Between a servo motor and a grease-filled gear housing, this part centres the motor and keeps the grease in. It stays on the housing while the motor is away for repair. The motor has a 176 mm square flange, a pilot 114.3 mm in diameter and 3 mm high, and four M12 screws on a 200 mm circle that run on into the housing. The housing has a 100 mm bore, 7 mm deep, with an O-ring at its mouth. It also has two M6 threads, 16 mm deep, opposite each other on a 160 mm circle. Seen from the motor, they lie 20° counterclockwise from two of the M12 screws. A 50 mm coupling turns in the middle at up to 4,700 rpm, and the motor is drawn out with its gear, up to 48 mm across. The motor may stand at most 20 mm off the housing. It weighs 25 kg and peaks at 60 N m. With three in each robot, 4,500 are made a year.

Everything that matters here is round and must share one axis, so the spigot, seal seat and motor pilot are turned, and the sides are then milled to the motor's 176 mm square. 6061-T6 cuts fast and is strong enough: 60 N m on a 100 mm radius is only 600 N, shared by four M12.

The plate is 18 mm thick with a 6 mm spigot. Those 24 mm hold, from the housing side, an 8 mm shoulder, a 12 mm lip seal and a 4 mm recess for the motor's pilot. The spigot is 99.98 mm, so its play can move the gear off centre by about 0.01 mm, and the motor's pilot adds as much.

The shoulder's bore is 56 mm. The coupling and gear pass through it with 3 mm to spare all round, and the seal still has a ledge.

Two M6 screws of its own keep the plate on the housing when the motor is gone. Their heads sit in 7 mm counterbores, below the motor's flange.

The model, in CadQuery:

```python
"""Motor plate. z = 0 is the spigot's end, in the housing, and z points to the motor. The screws are first placed from the motor's flange face."""

import math
import cadquery as cq

PILOT_PLAY = 0.02
LEAD_IN = 0.5
CAP_HEAD = {3: (5.5, 2.5), 4: (7, 3), 5: (8.5, 4), 6: (10, 5), 8: (13, 6), 10: (16, 8), 12: (18, 10), 20: (30, 17)}  # ISO 4762: head, key
CLEARANCE = {3: 3.4, 4: 4.5, 5: 5.5, 6: 6.6, 8: 9, 10: 11, 12: 13.5, 20: 22}
MOTOR_SEAL = (50, 72, 12)  # bore, outside, width
MAIN_FRAME = 176
MAIN_PILOT = 114.3
MAIN_PCD = 200
MAIN_CORNERS = 228
MOTOR_PLATE, PLATE_SPIGOT, PLATE_NOSE = 18, 100, 6

length = PLATE_NOSE + MOTOR_PLATE
spigot = (PLATE_SPIGOT - PILOT_PLAY) / 2
corner = MAIN_CORNERS / 2
bore = 56 / 2
seal = MOTOR_SEAL[1] / 2
seal_end = 8 + MOTOR_SEAL[2]
pilot = MAIN_PILOT / 2

# (radius, z) along the outside, then back down the bore, with a lead-in on each edge
half_section = [
    (spigot - LEAD_IN, 0),
    (spigot, LEAD_IN),
    (spigot, PLATE_NOSE),
    (corner - LEAD_IN, PLATE_NOSE),
    (corner, PLATE_NOSE + LEAD_IN),
    (corner, length - LEAD_IN),
    (corner - LEAD_IN, length),
    (pilot + LEAD_IN, length),
    (pilot, length - LEAD_IN),
    (pilot, seal_end),
    (seal + LEAD_IN, seal_end),
    (seal, seal_end - LEAD_IN),
    (seal, 8),
    (bore + LEAD_IN, 8),
    (bore, 8 - LEAD_IN),
    (bore, LEAD_IN),
    (bore + LEAD_IN, 0),
]

plate = (
    cq.Workplane("XZ")
    .polyline(half_section)
    .close()
    .revolve(360, (0, 0, 0), (0, 1, 0))
    .intersect(cq.Workplane("XY").box(MAIN_FRAME, MAIN_FRAME, 2 * length))
)

# Motor screw holes
plate = (
    plate.copyWorkplane(cq.Workplane("XY", origin=(0, 0, length)))
    .polarArray(MAIN_PCD / 2, 45, 360, 4)
    .hole(CLEARANCE[12])
)

# Motor plate screw holes and seats
plate = (
    plate.copyWorkplane(cq.Workplane("XY", origin=(0, 0, length)))
    .polarArray(160 / 2, 65, 360, 2)
    .cboreHole(CLEARANCE[6], math.ceil(CAP_HEAD[6][0] * 1.1), 7)
)

result = plate
```
